When a rover of 4.9 kg drives over a rock edge, the rail between its front and rear wheels can come down on the stone, so each side needs a skid there, two a year. The skid sits against the flat underside of a 20 mm wide rail, whose middle slot takes M4 slot nuts; the wheels leave 114 mm free along the rail, and their outer faces stand 40 mm outside the rail's middle. Assume the whole weight, 48 N, on the skid's outer edge, in wet grit at 0 to 35 °C, with nothing standing proud underneath to catch.

The skid should guard the full width out to the wheels, so it reaches 40 mm from the rail's middle, 30 mm beyond the rail's edge. It is a block of 50 x 96 x 10 mm with sloping ends, printed in PETG on the face that meets the rail. A worn one is simply printed again.

With 48 N on the outer edge, the bending moment at the rail's edge is 48 x 30 = 1,440 N mm. The middle at full thickness, 56 x 10 mm, sees 1.5 MPa there even without the sloping ends, which leaves plenty for shocks. The tips' outer corners are weaker. On a line across such a corner at 45°, a distance d from its point, the moment is 48 x d and the section 2 x d wide and at least 3 mm thick, so it sees up to 6 x 48 / (2 x 3²) = 16 MPa, about a third of PETG's strength.

The same load pries on the screws over a 10 mm lever, so two M4 screws, 36 mm apart, share about 144 N. Their heads lie in 8.4 mm recesses, 3.5 mm deep, and end 1.3 mm below the surface. That leaves 6.5 mm of plastic under each head. The edges have a 0.4 mm chamfer, except those across the slopes, which are rounded.

Upright front and rear ends would stand 10 mm below the rail, and a stone that touches the rail ahead of the skid would catch on them. So the underside slopes over the last 20 mm at each end, from 10 mm thick to 3 mm, and both edges of each slope are rounded to 3 mm, which leaves only 0.5 mm upright at the tip. In a block of 56 mm the slopes would cut into the screws' recesses; at 96 mm they clear them, and 9 mm is left to each wheel.

The model, in FreeCAD:

```python
"""Side plate. The skid between the wheels; z points down from the rail."""

import FreeCAD as App
import Part
from FreeCAD import Vector

RAIL = 20  # slotted profile 20 x 20, slot 5
HALF_W = 124
RAIL_X = HALF_W - RAIL / 2
SIDE_PLATE, SIDE_PLATE_OUT, SIDE_PLATE_PITCH = (50, 96, 10), 154, 36
SIDE_PLATE_SLOPE = (20, 3, 3)  # length, thickness at the tip, and rounding of its edges


def holes(part, places, d, depth):
    """Holes into the part at these places, against their z, to depth below them."""
    return part.cut([Part.makeCylinder(d / 2, depth, place, Vector(0, 0, -1)) for place in places])


long, wide, thick = SIDE_PLATE
slope, tip, rounding = SIDE_PLATE_SLOPE
out = SIDE_PLATE_OUT - RAIL_X
end, flat = wide / 2, wide / 2 - slope

# both ends slope, so that stones slide under
points = [(-end, 0), (end, 0), (end, tip), (flat, thick), (-flat, thick), (-end, tip), (-end, 0)]
outline = Part.makePolygon([Vector(out - long, y, z) for y, z in points])
plate = Part.Face(outline).extrude(Vector(long, 0, 0))

across = [e for e in plate.Edges if e.BoundBox.XLength > long / 2]
plate = plate.makeFillet(rounding, [e for e in across if e.CenterOfMass.z > tip / 2])

# of the edges across only the two at the rail are sharp
sharp = [e for e in plate.Edges if e.BoundBox.XLength < long / 2 or e.CenterOfMass.z < 0.01]
plate = plate.makeChamfer(0.4, sharp)

screws = [Vector(0, k * SIDE_PLATE_PITCH / 2, thick) for k in (-1, 1)]
plate = holes(plate, screws, 4.5, thick)
plate = holes(plate, screws, 8.4, thick - 6.5)

result = plate
Part.show(result)
```
